The switching transistor of a fanless power supply loses 4 W. This part takes that heat to the aluminium chassis side, 32.0 mm above the circuit board, and ties the two together. Places are depth from the case's back/height above its underside, in mm.
- Transistor: its insulating pad, 18 wide and 22 high, lies against a plane at depth 45, facing the back. The M3 screw is at case height 48, 16.5 off the board, and reaches 5.7 past that plane.
- Chassis side: M3 screws at 41.5/18 and 41.5/48, reaching 4.5 in.
- Board: M3 screws at 48/28 and 48/54, reaching 4.4 in.
- The transistor, its screw head and washers need free room up to 22 off the board.
- 200,000 a year.
- Cabinet air reaches 50 °C at full load on 230 V, 40 °C at full load on 115 V and 60 °C at half load, and nobody services the unit.

Heat must cross from the transistor to the chassis with little loss of temperature, through a part that also spans the 32 mm from board to chassis and takes five screws. Its section is the same from end to end, so it is extruded in 6063-T6, sawn to 46 mm, drilled and tapped.

The web is 6 mm thick. From the transistor's screw to the chassis is 15.5 mm, so with the heat spread along the web the drop is 4 × 0.0155 / (200 × 0.006 × 0.046) = 1.1 K. The same thickness leaves 1.5 mm of metal on each side of the board screws, which enter its edge. A folded 1.5 mm sheet would give an M3 screw three turns.

At the chassis the section widens to a head 14 mm wide and 4.5 mm thick. It presses 14 × 46 = 640 mm² against the side, where the bare web would offer 280 mm². The head reaches out over the transistor and takes the two chassis screws. Its underside is 27.5 mm off the board, clear of the 22 mm pad.

The model, in build123d:

```python
"""MOSFET heat bar.

The origin is at depth 45 and case height 12, on the board; x runs to the case's front, y up and z to the chassis side.
"""

from build123d import *

WIDTH = 40
WALL = 1.52
SIDE = WIDTH / 2 - WALL
M3 = 3
M3_CORE = 2.5
TAP_LEAD = 1.5
BOARD_T = 1.6
BOARD_Y = -15.1
BOARD_TOP = BOARD_Y + BOARD_T
BAR_WEB, BAR_HEAD, BAR_HEAD_T, BAR_SCREW = 6, 8, 4.5, 3.5
BAR_H = SIDE - BOARD_TOP
SWITCH_BAR = {"face": 45, "from": 12, "to": 58, "wall": (18, 48), "board": (28, 54), "device": 48, "pad": 0.3}
DEVICE_HOLE_Z = 16.5
BASE = (Align.CENTER, Align.CENTER, Align.MIN)


def outline(*corners):
    """A face from corners (x, y) or (x, y, radius)."""
    with BuildSketch() as face:
        with BuildLine():
            Polyline([c[:2] for c in corners], close=True)
        make_face()
        for x, y, radius in (c for c in corners if len(c) == 3):
            fillet(face.vertices().sort_by_distance((x, y, 0))[0], radius)
    return face.sketch


def bar_section():
    """The extruded section; the device's face is on x = 0."""
    under = BAR_H - BAR_HEAD_T
    return outline((0, 0, 0.4), (BAR_WEB, 0, 0.4), (BAR_WEB, BAR_H, 0.4), (-BAR_HEAD, BAR_H, 0.4), (-BAR_HEAD, under, 0.4), (0, under, 0.8))


def bar_threads(bar):
    """Mouth, way and tapped depth of each M3 hole in a heat bar."""
    return [*[((-BAR_SCREW, z - bar["from"], BAR_H), (0, 0, -1), BAR_HEAD_T + 1.5) for z in bar["wall"]],
            *[((BAR_WEB / 2, z - bar["from"], 0), (0, 0, 1), 6) for z in bar["board"]],
            ((0, bar["device"] - bar["from"], DEVICE_HOLE_Z), (1, 0, 0), BAR_WEB + 1.5)]


bar = SWITCH_BAR

with BuildPart() as heat_bar:
    with BuildSketch(Plane.XZ):
        add(bar_section())
    extrude(amount=bar["from"] - bar["to"])
    for mouth, way, depth in bar_threads(bar):
        with Locations(Plane(mouth, z_dir=way)):
            Cylinder(M3 / 2, depth, align=BASE, mode=Mode.SUBTRACT)
            Cylinder(M3_CORE / 2, depth + TAP_LEAD, align=BASE, mode=Mode.SUBTRACT)

result = heat_bar.part
```
